Two joints of a robot arm each need a fixed block in an aluminium cheek, for a turning dog to strike from either side. One design serves both: 300 a year.

Distances are from the joint's axis along the block's centreline:
- Pocket: 42.4 mm wide, end wall at 66.2, corners R4.2. Its side walls are 7 high and 5.8 thick, and begin about 51 from the axis. At the joint with the worst blow they have nothing behind them. The casting's proof stress is 165 MPa.
- Two M5 threads in its floor at 58.5, 12 either side of the centreline.
- The dog turns on a disc of radius 40 and sweeps out to 54, between 1.5 and 9.5 above the floor.
- Contact faces must lie on radii 22° either side of the centreline.
- Worst blow: 17 kN at a radius of 47.
- A cable guard rests on the block 10 above the floor, with an M3 screw at 48.

Screws alone would shear or slip under 17 kN, so the block is a key: its parallel sides, 42 mm apart, fit the pocket with 0.2 mm of play on each side. The two M5 screws only hold it in, with their heads sunk.

From a radius of 41.5, clear of the disc by 1.5 mm, the flanks run out radially at 22° until they reach the full width. A push square to such a flank passes through the opposite pocket side about 59 mm from the axis, near the middle of its bearing length. The block is therefore pressed home and hardly twisted.

The sideways part of the blow is 17 × cos 22° = 15.8 kN on 10 × 7 mm of flat side, or 226 MPa. That is over the casting's 165, so the worst blow may dent the pocket; this seat has to be tested.

A side wall of 5.8 mm is too weak for that push. It is about 15 long at its root, and the push at half its height bends it with 15,800 × 3.5 / (15 × 5.8² / 6) = 660 MPa, four times the proof stress. With such walls the pocket can't hold the block against the worst blow. The cheek's designer is therefore asked to thicken the side walls outward to 14 mm before any cheek is cast. That brings the bending down to 113 MPa, and the shear to 15,800 / (15 × 14) = 75 MPa, where the casting yields at about 95. The guard's designer is asked to notch its rim 8.2 mm wider on each side, to clear them. The block keeps its shape, since the pocket's inside stays the same.

S355 plate, 10 mm thick, covers the dog's full height and brings the top level with the guard. It is laser-cut, drilled and counterbored, with an M3 thread for the guard.

The part in CadQuery (millimetres):

```python
"""Stop block."""

import math
import cadquery as cq

CLEAR = {3: 3.4, 4: 4.5, 5: 5.5, 6: 6.6, 8: 9, 10: 11}
CAP_HEAD = {3: (5.5, 2.5), 4: (7, 3), 5: (8.5, 4), 6: (10, 5), 8: (13, 6)}  # ISO 4762: across, key

HEAD_SUNK = 0.5

# stop block
INNER = 41.5
FLANK = 22
THICK = 10
TAIL = 66
HALF = 21
CORNER = 4
HOLES = [(-58.5, 12), (-58.5, -12)]
SCREW = 5

# guard screw
GUARD_TAIL = (-48, 0)
GUARD_SCREW = 3


def sector(half):
    """A wedge about -x, its flanks at half the angle."""
    y = 100 * math.tan(math.radians(half))
    return cq.Workplane("XY").polyline([(0, 0), (-100, y), (-100, -y)]).close().extrude(THICK)


def stop_block_blank():
    return (
        cq.Workplane("XY")
        .box(TAIL, 2 * HALF, THICK, centered=(False, True, False))
        .translate((-TAIL, 0, 0))
        .edges("|Z and <X")
        .fillet(CORNER)
        .intersect(sector(FLANK))
        .cut(cq.Workplane("XY").circle(INNER).extrude(THICK))
    )


blank = stop_block_blank()

result = (
    blank
    .faces(">Z")
    .workplane(origin=(0, 0, 0))
    .pushPoints(HOLES)
    .cboreHole(CLEAR[SCREW], CAP_HEAD[SCREW][0] + 0.5, SCREW + HEAD_SUNK)
    .faces(">Z")
    .workplane(origin=(0, 0, 0))
    .pushPoints([GUARD_TAIL])
    .hole(GUARD_SCREW)
)
```
